- Closes the opening over a robot's fuses, drivers and plugs; comes off for service.
- Datum: the opening's middle, x across, y to the rear.
- Seat: a frame 530 × 386 mm outside and 480 × 336 mm inside, with a 3 mm silicone gasket that is to be squeezed by 0.5 mm.
- The frame has 14 M6 threads: at x = 0, ±126.25 and ±252.5 on the lines y = ±180.5, and at (±252.5, ±60.2).
- A cable duct, 60 mm in diameter, passes at (0, 81) and stays with the lid.
- A lagged box above keeps fire off; water may still reach it, so IP65.
- 30 a year.

The lid has to press a soft gasket evenly and otherwise carries only the cable duct. A flat plate does that, and stays easy to wipe and to check for straightness.

I choose 3 mm stainless 304, laser-cut. The screws stand at most 126 mm apart, and the plate must stay nearly straight between them for the gasket to keep its 0.5 mm squeeze. Whether it does is for the water test to show.

The outline matches the frame at 530 × 386 mm, with 12 mm corners. The screw holes are 6.6 mm, so the lid drops over all 14 threads without a fight.

The duct's hole is 60.2 mm. The duct is welded in there, so the cables' seal comes away with the lid and no second joint is needed.

The model, in build123d:

```python
"""Service lid."""

from build123d import *

SLIP = 0.2  # play of a spigot that is welded into its hole
DUCTS = [(-190, -110), (0, 610)]
DUCT_D = 60
LID, LID_Y, LID_T, LID_FRAME, LID_SCREW_COUNT = (530, 386), 529, 3, (25, 8), (5, 4)  # over the fuses, drivers and plugs; its frame's width and thickness
LID_OPENING = tuple(size - 2 * LID_FRAME[0] for size in LID)
LID_GRID = [[(size - LID_FRAME[0]) * (k / (count - 1) - 0.5) for k in range(count)] for size, count in zip(LID, LID_SCREW_COUNT)]
LID_SCREWS = [(x, y) for x in LID_GRID[0] for y in LID_GRID[1] if abs(x) > LID_OPENING[0] / 2 or abs(y) > LID_OPENING[1] / 2]
thick = LID_T
screw_d = 6.6
opening = Pos(DUCTS[1][0], DUCTS[1][1] - LID_Y) * Circle((DUCT_D + SLIP) / 2)

with BuildPart() as piece:
    with BuildSketch():
        RectangleRounded(*LID, 12)
        add(opening, mode=Mode.SUBTRACT)
        with Locations(LID_SCREWS):
            Circle(screw_d / 2, mode=Mode.SUBTRACT)
    extrude(amount=thick)

result = piece.part
```
